Closing the rear of a 20 mm air cylinder at 0.6 MPa, this cap rests against a 21 × 1 mm bore circlip, whose inner face is the datum. Going inward, the housing is 21.0 mm wide for 1.5 mm and then narrows by a cone at 30° to the axis to the bore, an air pocket opens into the bore from 5.5 to 7.0 mm, and the piston must be stopped at 7.1 mm, pressing with up to 232 N, as often as 180 times a minute. Air has to reach the piston's face even while it rests on the cap, the circlip must always go in whatever the tolerances, and 6,000 are needed a year.

Acetal takes the repeated stop and moulds cheaply at 6,000 a year. The cap is a cup with a 2.5 mm floor. At 0.6 MPa on a 9 mm support radius the floor is stressed to about 10 MPa.

A crown 17.6 mm across reaches to 7.1 mm and stops the piston. It starts at 5.5 mm, level with the air pocket, and four 3 mm notches let the air through to the piston's face. Crown and core have 1° of draft.

The 20.8 mm flange has a cone that matches the housing's but stops 0.3 mm short of it. The circlip therefore always finds its groove open, and the air then holds the cap against it.

An O-ring of 17.5 × 1.5 mm seals the bore. Its groove is turned after moulding, so no parting line or flash crosses the seal.

The part in CadQuery (millimetres):

```python
"""Cap."""

import math
import cadquery as cq

BODY_L = 55
BORE = 20
MOUTH = 21.05
REAR_MOUTH_L, LEAD_ANGLE = 4, 30  # a cone at this angle to the axis leads the seal from the mouth into the bore
SHAFT_X = 4.5
SHAFT_Y = 10
OPEN_ANGLE = 15
SHUT_ANGLE = -5
PISTON_GROOVE = (14, 2.5)
CAP_GROOVE = (17.6, 2)
ROD_NOSE = 2.8
ROD_L = 33.7
LAND = 1
LAND_CHAMFER = 0.3
MAGNET_GROOVE_W = 3.15
FLANGE_L = 1.5
CLIP_T = 1
CLIP_EDGE = 1.5
CAP_FLANGE, CAP_D, CAP_FLOOR, CAP_CORE = 20.8, 19.8, 2.5, 14.6
CAP_GROOVE_AT, CAP_LAND, CAP_DRAFT, CAP_FILLET = 2.5, 1, 1, 0.5
CAP_PLAY = 0.3  # to its seat, so that the circlip always enters; the air keeps it against the circlip
CROWN_D, CROWN_NOTCH, CROWN_NOTCHES = 17.6, 3, 4  # stops the piston and lets air behind it


def slope(angle):
    return math.tan(math.radians(angle))


PIN_X = SHAFT_X - SHAFT_Y * slope(OPEN_ANGLE)
STROKE_A = SHAFT_Y * (slope(OPEN_ANGLE) - slope(SHUT_ANGLE))
ROD_X = PIN_X - ROD_NOSE
MAGNET_AT = ROD_L + FLANGE_L
SEAL_A_AT = MAGNET_AT + MAGNET_GROOVE_W + LAND
PISTON_A_L = SEAL_A_AT + PISTON_GROOVE[1] + LAND
CAP_X = BODY_L - CLIP_EDGE - CLIP_T  # its outer face
CAP_L = round(CAP_X - (ROD_X + PISTON_A_L + STROKE_A), 1)
CAP_SEAT_AT = CAP_X - (BODY_L - REAR_MOUTH_L) + (MOUTH - CAP_FLANGE) / 2 / slope(LEAD_ANGLE) - CAP_PLAY


def turned(points):
    """A closed half section (r, z), revolved about z."""
    return cq.Workplane("XZ").polyline(points).close().revolve(360, (0, 0, 0), (0, 1, 0))


def groove(floor, width, at, outer=BORE):
    """The ring to cut for a groove round a turned piece."""
    return turned([(floor / 2, at), (outer / 2, at), (outer / 2, at + width), (floor / 2, at + width)])


def cap_moulding():
    """The cap before its seal groove is turned. z runs from its outer face into the bore."""
    flange, r, crown, core, lean = CAP_FLANGE / 2, CAP_D / 2, CROWN_D / 2, CAP_CORE / 2, slope(CAP_DRAFT)
    rim = CAP_GROOVE_AT + CAP_GROOVE[1] + CAP_LAND
    cap = turned([(0, 0), (flange, 0), (flange, CAP_SEAT_AT), (r, CAP_SEAT_AT + (flange - r) / slope(LEAD_ANGLE)), (r, rim - LAND_CHAMFER), (r - LAND_CHAMFER, rim),
                  (crown, rim), (crown - lean * (CAP_L - rim), CAP_L), (core + lean * (CAP_L - CAP_FLOOR), CAP_L), (core, CAP_FLOOR), (0, CAP_FLOOR)])
    cap = cap.edges("%CIRCLE").edges(cq.selectors.RadiusNthSelector(0)).fillet(CAP_FILLET)
    notches = (
        cq.Workplane("XY", origin=(0, 0, rim))
        .polarArray((crown + core) / 2, 0, 360, CROWN_NOTCHES)
        .rect(CROWN_NOTCH, CROWN_NOTCH)
        .extrude(CAP_L - rim)
    )
    return cap.cut(notches)


result = cap_moulding().cut(groove(*CAP_GROOVE, CAP_GROOVE_AT))
```
